This part stiffens the flat inner wall in the forward bay of a catamaran hull. The wall is 4.8 mm aluminium plate, upright, with the sea on the other side of its lower part. The stiffener runs level along it.

Measure from the aft face of the forward bulkhead. The next bulkhead is 1,775.2 mm aft, and three frames cross the wall at 445, 895 and 1,345 mm. They are 85 mm deep from the wall and get slotted for you, but each must keep at least 30 mm of metal past the slot.

Design for 20 kPa on a strip of wall 362 mm high, with the frames 450 mm apart as supports. Any water that lands on top of the part has to get down past it in every space between frames. Each boat takes four, so 48 a year.

The wall loads the part with 20 kPa x 362 mm = 7.2 N/mm between frames 450 mm apart. A 50 x 6 mm flat bar on edge, working with 95 mm of the plate it is welded to, has a modulus of about 4,700 mm³ at a drain hole. Even simply supported, it sees 39 MPa there.

Fifty millimetres deep leaves 35 mm of each frame past the slot. A flat bar also slides endways through plain slots, which an angle or tee would not.

It is sawn from 6061-T6 bar to 1,775.2 mm, so it reaches both bulkheads and can be welded to them. Four 14 mm holes, one in each space between frames, let water through. Their centres are 11 mm from the welded edge, close to the plate, where the bending stress of the welded section is small.

CAD program (CadQuery, mm):

```python
"""Fore stringer. Its -x edge is welded to the plating, in staggered runs of 75 at 150, and water passes it between each two frames."""

import cadquery as cq

SKIN = 4.76
STEP_X = 2680
WELL_X = 5900
BULKHEADS = (900, STEP_X, 4850, WELL_X)
FORE_FRAMES, HATCH_FRAMES, RING_FRAMES = (1350, 1800, 2250), (3200, 5320), (3720, 4070, 4420)
STRINGER = (50, 6)
STRINGER_DRAIN = 14

bay = 0

fore, aft = BULKHEADS[bay:bay + 2]
frames = sorted(x for x in (fore, aft, *FORE_FRAMES, *HATCH_FRAMES, *RING_FRAMES) if fore <= x <= aft)
drains = (
    cq.Workplane("XZ")
    .pushPoints([(11 - STRINGER[0] / 2, (a + b) / 2 - fore) for a, b in zip(frames, frames[1:])])
    .circle(STRINGER_DRAIN / 2)
    .extrude(10, both=True)
)
stringer = cq.Workplane("XY").rect(*STRINGER).extrude(aft - fore - SKIN).cut(drains)

result = stringer
```
